The front glass of a camera lens sits in a metal cell, with its rim and glue line in view. A trim part has to cover them and keep stray light off the rim. It faces the weather and the user's cleaning cloth. 60,000 a year.

From the cell's flat seat, forward positive, in mm:
- The cell's bore behind the seat is 60.1 across.
- In front of the seat is a filter thread, M72 x 0.75, with a 71.2 crest. The part goes in through it.
- Filters may reach down to 1.2 above the seat.
- The glass is 60 across. Its convex front has a radius of 120, with its crown at +0.2. The part must not touch it.
- At least 55 of clear opening is needed for the beam.

I turn this from 6061 aluminium tube and anodise it black. The thin section stays round, and the surface stands wiping. One chucking does all of it.

A flange 70.8 mm across passes the filter thread with 0.2 mm to spare and lies on the seat. It is 1 mm thick, under the 1.2 mm that filters leave. A spigot of 59.8 mm centres it in the cell's bore with 0.15 mm of room for glue.

The spigot reaches 2.9 mm behind the seat. At its inner edge the glass is 3.0 mm behind, so the gap is only 0.1 mm: light can hardly get past, yet nothing presses on the glass. The opening there is 55.2 mm, and it widens toward the front. Edges that show are broken by 0.2 mm, because anodising is thin on a sharp corner.

CAD program (CadQuery, mm):

```python
"""Bezel. The cell's seat lies at z = BEZEL_Z, and +z is forward."""

import cadquery as cq

EDGE = 0.2
BEZEL_Z = 81.3

BEZEL_OUTSIDE = [(29.9, 78.4), (29.9, BEZEL_Z), (35.4, BEZEL_Z), (35.4, 82.3 - EDGE), (35.4 - EDGE, 82.3)]
BEZEL_INSIDE = [(29 + EDGE, 82.05), (28.95, 82.05 - EDGE), (28.6, 80), (27.6 + EDGE, 79.85), (27.6, 79.85 - EDGE), (27.6, 78.4)]

# (r, z) points turned about Z.
result = (
    cq.Workplane("XZ")
    .polyline(BEZEL_OUTSIDE + BEZEL_INSIDE)
    .close()
    .revolve(360, (0, 0, 0), (0, 1, 0))
)
```
